- Covers the elbow motor of a robot arm against dust, oil mist and knocks. A fitter removes it to change the motor.
- Datum: the motor's axis, in the plane where the cover seats.
- The housing's opening is 128 mm wide and 154 mm high with 30 mm corners. Its centre lies 4 mm behind and 19 mm above the axis.
- Four M4 threads around that centre, 148 mm apart across and 84 mm in height. A rubber sheet seals the joint.
- The motor's body is 100 mm square with its corners cut back, and reaches 82 mm out. Its 70 mm round encoder cap reaches 110 mm.
- Cables lie on top of the body and need 35 mm there.
- It rides on the moving arm, so weight counts.
- 300 a year, IP54.

Deep, closed and needed 300 times a year, this cover is sand cast in A356 with 4 mm walls and 1.5° of draft. Only the rim is faced and the four holes drilled.

The box is 136 × 162 mm outside, so its inside matches the opening and leaves about 45 mm above the motor for the cables. Since the motor's corners are cut back, the hood's corners can be bevelled by 23 mm.

The end is not flat. It slopes from a ridge near the top, about 149 mm out, back toward the bottom, where only the motor has to fit. At the lower edge of the encoder cap almost 4 mm remain.

A 6 mm flange, 159 × 181 mm, spreads the screws' pull over the rubber. At the sides it stands 11.5 mm beyond the box, which lets the M4 heads pass the wall by 2.5 mm.

CAD program (CadQuery, mm):

```python
"""Motor hood.

Y runs outward along the motor's axis, and the cover seats at y = 86; X points forward, Z up.
"""

import math
import cadquery as cq

CLEARANCE = {3: 3.4, 4: 4.5, 5: 5.5, 6: 6.6, 8: 9, 10: 11, 12: 13.5, 16: 18}
DRAFT = 1.5


def corners(width, height):
    return tuple((a * width / 2, b * height / 2) for a, b in ((1, 1), (-1, 1), (-1, -1), (1, -1)))


HOOD_FACE, HOOD_END, HOOD_WALL, COVER_FLANGE = 86, 234, 4, 6
HOOD_MIDDLE, HOOD, HOOD_BEVEL = (-4, 19), (136, 162, 34), 23
HOOD_FLANGE = (HOOD[0] + 23, HOOD[1] + 19, HOOD[2] + 8)
HOOD_PLANE = cq.Plane((HOOD_MIDDLE[0], HOOD_FACE, HOOD_MIDDLE[1]), xDir=(1, 0, 0), normal=(0, 1, 0))
HOOD_BOLTS = corners(HOOD[0] + 12, 84)


def mirrored(points):
    """Half an outline, and its mirror image across the sketch's Y axis."""
    return [*points, *[(-x, y) for x, y in reversed(points)]]


def drafted(points, radius, height):
    """A block with rounded corners that stands on the hood's face and narrows by the draft."""
    outline = cq.Wire.makePolygon([cq.Vector(x, y, 0) for x, y in points], close=True)
    foot = outline.fillet2D(radius, outline.Vertices())
    top = foot.offset2D(-height * math.tan(math.radians(DRAFT)), "intersection")[0]
    block = cq.Solid.makeLoft([foot, top.translate(cq.Vector(0, 0, height))])
    return cq.Workplane(obj=block.moved(HOOD_PLANE.location))


def hood(wall=0):
    """A box with bevelled corners, whose end falls away above and below a blunt ridge."""
    a, b, bevel = HOOD[0] / 2 - wall, HOOD[1] / 2 - wall, HOOD_BEVEL - 0.6 * wall
    section = [(a - bevel, -b), (a, bevel - b), (a, b - bevel), (a - bevel, b)]
    end = HOOD_END - 1.1 * wall
    profile = (
        cq.Workplane("YZ", origin=(-100, 0, 0))
        .polyline([(HOOD_FACE - 1, -80), (end - 44, -80), (end + 3, 68), (end - 22, 120), (HOOD_FACE - 1, 120)])
        .close()
        .extrude(200)
        .edges(cq.selectors.NearestToPointSelector((0, end + 3, 68)))
        .fillet(30 - wall)
    )
    return (
        drafted(mirrored(section), 16 - wall, HOOD_END - HOOD_FACE + 10)
        .intersect(profile)
        .edges()
        .filter(lambda e: e.BoundingBox().ymin > HOOD_FACE + 50 and not (e.Length() > 110 and e.geomType() == "LINE"))
        .fillet(10 - wall)
    )


flange = drafted(corners(*HOOD_FLANGE[:2]), HOOD_FLANGE[2], COVER_FLANGE)
holes = cq.Workplane(HOOD_PLANE).pushPoints(HOOD_BOLTS).circle(CLEARANCE[4] / 2).extrude(COVER_FLANGE)

result = hood().union(flange).cut(hood(HOOD_WALL)).cut(holes)
```
